A ball screw nut is shipped without its screw, and this part fills its bore so that no ball drops out, then guides the nut onto the screw. The balls leave a 36.5 opening, the seals leave 36.7, and the nut is 90 long and about 2 kg; the screw's end journal is 30, and its groove root 36.5. From the front end, a plug needs a seat for its 33.3 head, 1 thick, and a catch for its 30.8 barb, which lies from 7.1 to 7.6 in a plug 9.8 long. Two clips of 2.2 wire, with jaws of 16.7 inside radius that reach 115° each way round, stop the nut at both ends. The carton is 150 long inside, and 3,000 are made a year.

The outside has to lie just under the balls and the screw's root, so I set 36.4 (0, -0.1). The bore of 30.2 centres on the journal. That leaves a wall of 3.1, which suits drawn aluminium tube, sawn, skimmed and bored. It is light and needs no mould.

At 130 long it holds the nut with about 20 mm of slide between the clips. Their notches are 2.3 wide and 1.5 deep. The wire sinks past its middle, so the nut pushes it against a square wall and can't wedge it out. I keep the notches narrow because balls roll over them: at this width a ball dips 0.43.

The plug's groove starts 7 from the end, clear of the front notch, which ends at 4.65. Chamfers of 0.5 lead the ends under the balls and seals.

The part in FreeCAD (millimetres):

```python
"""Sleeve."""

import math

import FreeCAD as App
import Part
from FreeCAD import Vector

SLEEVE_D, SLEEVE_L, SLEEVE_FRONT, SLEEVE_EDGE = 36.4, 130, 23.5, 0.5
BUNG_D = 33.5
SLEEVE_BORE = 30.2
BUNG_HEAD = 1
BUNG_L = 10
BARB = 0.4
BARB_AT = 7
NOTCH_W, NOTCH_DEPTH, NOTCH_RUNOUT = 2.3, 1.5, 8  # takes the wire past its middle; any wider, and the balls would catch in it
JAW_END = 115
FRONT_CLIP, REAR_CLIP = (20, 13), (-92, 7)  # place along the axis, and turn


def polar(radius, angle, z=0):
    a = math.radians(angle)
    return Vector(radius * math.cos(a), radius * math.sin(a), z)


def notch(z, turn):
    floor = SLEEVE_D / 2 - NOTCH_DEPTH
    run = floor + NOTCH_RUNOUT
    outer = run + NOTCH_RUNOUT
    start, end = turn - JAW_END, turn + JAW_END
    bottom = z - NOTCH_W / 2
    start_tip = polar(run, start, bottom) + polar(NOTCH_RUNOUT, start - 90)
    end_tip = polar(run, end, bottom) + polar(NOTCH_RUNOUT, end + 90)
    arcs = [
        Part.Arc(polar(floor, start, bottom), polar(floor, turn, bottom), polar(floor, end, bottom)),
        Part.Arc(polar(floor, end, bottom), end_tip, polar(outer, end, bottom)),
        Part.Arc(polar(outer, end, bottom), polar(outer, turn, bottom), polar(outer, start, bottom)),
        Part.Arc(polar(outer, start, bottom), start_tip, polar(floor, start, bottom)),
    ]
    profile = Part.Face(Part.Wire([arc.toShape() for arc in arcs]))
    return profile.extrude(Vector(0, 0, NOTCH_W))


sleeve = Part.makeCylinder(SLEEVE_D / 2, SLEEVE_L, Vector(0, 0, -SLEEVE_L))
sleeve.rotate(Vector(0, 0, 0), Vector(0, 0, 1), 180)
sleeve = sleeve.makeChamfer(SLEEVE_EDGE, [e for e in sleeve.Edges if isinstance(e.Curve, Part.Circle)])
sleeve = sleeve.cut(Part.makeCylinder(SLEEVE_BORE / 2, SLEEVE_L + 2, Vector(0, 0, -SLEEVE_L - 1)))

# the bung's seat, and the groove for its barb
sleeve = sleeve.cut(Part.makeCylinder(BUNG_D / 2, BUNG_HEAD + 1, Vector(0, 0, -BUNG_HEAD)))
sleeve = sleeve.cut(Part.makeCylinder(SLEEVE_BORE / 2 + BARB, BUNG_L - BARB_AT, Vector(0, 0, -BUNG_L)))

# each notch runs from leg to leg round the back, so that a turned clip still lies in it
for z, turn in (FRONT_CLIP, REAR_CLIP):
    sleeve = sleeve.cut(notch(z - SLEEVE_FRONT, turn))

result = sleeve
Part.show(result)
```
